A plain-ended stainless tube, 4.76 outside and 3.36 inside, takes shutter air into a vacuum feedthrough. This piece ends it with a port for a 10-32 UNF male fitting, in line with the tube, at up to 7.6 bar. It is joined to the tube permanently and gas-tight, and must be held by a spanner while the fitting is tightened, because the tube itself is soft. BNC plugs 14.5 across stand with their centres 16.2 from the tube's axis, so keep it within 15 across. It sees room air and a 165 °C bake; 400 a year.

Hexagon bar of 304, 7.94 across flats, gives the spanner its grip without milling. It is 9.2 across corners, well inside the room allowed, and leaves a 1.55 wall outside the thread.

One end is a socket of 4.9 bore, 4.2 deep. The tube enters with 0.07 a side and stops on the step down to the 4.05 through-bore, so its depth needs no gauge. Around the socket the outside tapers to 5.6. That leaves a 0.35 lip, which melts evenly with the 0.7 tube wall; the full hexagon would draw the heat away.

The other end is tapped 10-32 for 8 mm, about ten turns. Between thread and socket, 3.3 of plain bore gives the tap room to run out. The piece is 15.5 long and is turned from both ends.

The model, in CadQuery:

```python
"""Air adapter."""

import math

import cadquery as cq

UNF10_D = 4.83
UNF10_CORE = 4.05
ADAPTER_AF, ADAPTER_HEX, ADAPTER_CONE, ADAPTER_NOSE = 7.94, 12.7, 2.8, 5.6
ADAPTER_L, ADAPTER_CORNERS = ADAPTER_HEX + ADAPTER_CONE, 9.5
ADAPTER_OUTLINE = [(ADAPTER_NOSE / 2, 0), (ADAPTER_CORNERS / 2, ADAPTER_CONE), (ADAPTER_CORNERS / 2, ADAPTER_L - 0.6), (ADAPTER_AF / 2 - 0.2, ADAPTER_L)]
SOCKET_D, ADAPTER_SOCKET, ADAPTER_THREAD = 4.9, 4.2, 8


def section(*corners):
    """Half section through (radius, z) corners, to be revolved about z."""
    return cq.Workplane("XZ").polyline(corners).close()


turned = section((0, 0), *ADAPTER_OUTLINE, (0, ADAPTER_L)).revolve(360, (0, 0, 0), (0, 1, 0))

adapter = (
    cq.Workplane("XY")
    .polygon(6, ADAPTER_AF / math.cos(math.pi / 6))
    .extrude(ADAPTER_L)
    .intersect(turned)
    .faces("<Z")
    .workplane(origin=(0, 0, 0))
    .hole(SOCKET_D, ADAPTER_SOCKET)
    .faces(">Z")
    .workplane(origin=(0, 0, ADAPTER_L))
    .cboreHole(UNF10_CORE, UNF10_D, ADAPTER_THREAD)
)

result = adapter
```
